We need the line between the valve block on a hydraulic tank and the accumulator beside the tank. The stored oil keeps a coil mandrel expanded, so the line is under pressure throughout the shift.

Both ports are screwed cutting-ring fittings for 10 mm tube. Their axes lie in one vertical plane and cross at a right angle; take the crossing as datum. The valve port is straight above it and opens downward: the face of its union nut is at 98 mm and the tube bottoms at 128 mm. The accumulator port is level with the datum and faces it: nut face at 170 mm, bottom at 182 mm. Neither port moves in work. At assembly the valve block is lowered into place last, after the pipe and the accumulator.

Pressure cycles between 50 and 60 bar, and the relief valve opens at 63 bar. The pump delivers 4 l/min of mineral oil. Fittings on the tank's wall come within 15 mm of the plane of the axes, on one side. One of them is a drop handle 90 mm wide, centred 5 mm from the valve port's axis toward the accumulator. It hangs 58 mm down from a hinge that lies 44 mm above the datum and 19 mm behind the plane, and it swings out through the plane. One per machine makes 60 a year.

Two fixed ports at a right angle need one piece of rigid tube with a single bend. A hose would bring two more end fittings and would age, with no movement here to justify it.

I use seamless steel hydraulic tube, 10 mm outside and 7 mm inside. At 63 bar the wall sees 6.3 x 7 / (2 x 1.5) = 15 MPa, so pressure doesn't decide the 1.5 mm wall. Steel also gives the cutting rings a firm surface to bite into. The pump's 4 l/min flows at 67 cm³/s / 0.385 cm² = 1.7 m/s.

The legs are 128 and 182 mm long, measured to the crossing of the axes, so both ends reach the bottom of their fittings. The bend has a radius of 25 mm on the centre line. That leaves 73 mm of straight tube before the valve's nut and 145 mm before the accumulator's, so both nuts can slide back for fitting. The pipe goes into the accumulator's port first, and the valve block is then lowered over its upright end; a rigid bend couldn't enter both ports if they were already fixed.

The pipe stays in one plane, only 5 mm to either side of it, and clears the tank while the handle hangs. Swung out from the place that the brief gives it, the handle strikes the pipe after about 14 degrees, so it can't be gripped there. The ports fix the pipe's place, so I ask the tank's designer to mount the handle 70 mm farther from the accumulator before the tank is made. Its near side then lies 65 - 45 = 20 mm from the valve port's axis, and it passes the pipe with 15 mm to spare. The pipe is drawn for the handle in that place; the move is still open, and without it the handle can't be gripped. The surface is blackened.

The part in build123d (millimetres):

```python
"""Oil pipe."""

from build123d import *

SHEET = 2
TANK_X = 875
TANK_Y = 590
TANK_Z = 520
TANK_L = 320
TANK_H = 160
ACCUMULATOR = (TANK_X + TANK_L / 2 + 53, 440, 574)
CUT = Mode.SUBTRACT


def wire(d, points, r):
    """Round stock bent through points in space."""
    with BuildLine() as path:
        FilletPolyline(*points, radius=r)
    with BuildSketch(Plane(points[0], z_dir=Vector(points[1]) - Vector(points[0]))) as section:
        Circle(d[0] / 2)
        if d[1:]:
            Circle(d[1] / 2, mode=CUT)
    sweep(section.sketch, path.wire())


LID_Z = TANK_Z + TANK_H + SHEET
PIPE = [(TANK_X - 5, TANK_Y - 212, LID_Z + 8), (TANK_X - 5, TANK_Y - 212, ACCUMULATOR[2]), (ACCUMULATOR[0] - 36, TANK_Y - 212, ACCUMULATOR[2])]
PIPE_D = (10, 7)
PIPE_BEND = 25
OIL_PATH = [(0, 0, PIPE[0][2] + 12 - PIPE[1][2]), (0, 0, 0), (PIPE[2][0] - PIPE[1][0], 0, 0)]

with BuildPart() as p:
    wire(PIPE_D, OIL_PATH, PIPE_BEND)

result = p.part
```
